Bearing play in a bicycle pedal is set by screwing this inner race along the spindle's M6 x 0.75 tip and locking it there. Measured outward from the ball row's plane, 14 balls of 2.381 mm on an 11.6 circle bear on it at 30 degrees, with up to about 1,000 N radially; the spindle is 6.5 mm thick until 0.2 and threaded from 2.2 on, and a keyed washer 9.8 across and an 8 mm locknut clamp the race at 7.6. The surrounding bore is 14 mm as far as 2 and 16 beyond, and a socket has to reach in past washer and nut to hold the race; 200,000 are made a year.

The race wants hard steel, and the hexagon and bore suit cold forming: 16MnCr5, tapped, then case hardened and ground on the race.

The track has a 1.3 radius and rises to a 12.2 rim away from the spindle's middle, which puts the contact at 30 degrees. The balls' lines of load then meet the axis 3.35 mm from the row. I counterbore the ring to 7 mm up to 3.6, so that the thread starts almost exactly there and the load hardly bends the thin threaded tip. Four millimetres of thread remain, over five pitches.

The hexagon is 10 across flats. A 10 mm socket slides over the 9.8 washer and the 8 mm nut, whose corners measure 9.2, and still has 2.2 mm for its wall inside the 16 bore.

The part in CadQuery (millimetres):

```python
"""Cone. The ball row lies at z = 0, the hexagon above."""

from math import cos, radians, sin
import cadquery as cq

BALL_D = 2.381
BALL_CIRCLE_R = 5.8
RACE_R, CONTACT = 1.3, 30  # the balls bear at this angle to their row's plane
RACE_OUT, RACE_BACK = ((RACE_R - BALL_D / 2) * f(radians(CONTACT)) for f in (cos, sin))  # a race's centre lies across the ball's from where they touch
ROOT_R = BALL_CIRCLE_R + RACE_OUT - RACE_R
RACE_END = RACE_R - RACE_BACK
CONE_D, CONE_AF, CONE_NOSE, CONE_HEX, CONE_BACK = 12.2, 10, 0.6, 2.6, 7.6  # lengths from the ball row
CONE_BORE, CONE_THREAD = 7, 3.6  # the thread starts where the balls' lines of load meet the axis, so that it is hardly bent
TIP_D = 6

cone = (
    cq.Workplane("XZ")
    .moveTo(CONE_BORE / 2, -CONE_NOSE)
    .lineTo(ROOT_R, -CONE_NOSE)
    .lineTo(ROOT_R, RACE_END - RACE_R)
    .radiusArc((ROOT_R + RACE_R, RACE_END), RACE_R)
    .lineTo(CONE_D / 2 - 0.3, RACE_END)  # the race runs out just past the start of the rim's rounding
    .radiusArc((CONE_D / 2, RACE_END + 0.3), -0.3)
    .lineTo(CONE_D / 2, CONE_BACK)
    .lineTo(TIP_D / 2, CONE_BACK)
    .lineTo(TIP_D / 2, CONE_THREAD)
    .lineTo(CONE_BORE / 2 - 0.4, CONE_THREAD)
    .radiusArc((CONE_BORE / 2, CONE_THREAD - 0.4), 0.4)
    .close()
    .revolve(360, (0, 0, 0), (0, 1, 0))
)

around_hexagon = (
    cq.Workplane("XY")
    .workplane(offset=CONE_HEX)
    .circle(CONE_D)
    .polygon(6, CONE_AF / cos(radians(30)))
    .extrude(CONE_BACK)
)

result = cone.cut(around_hexagon)
```
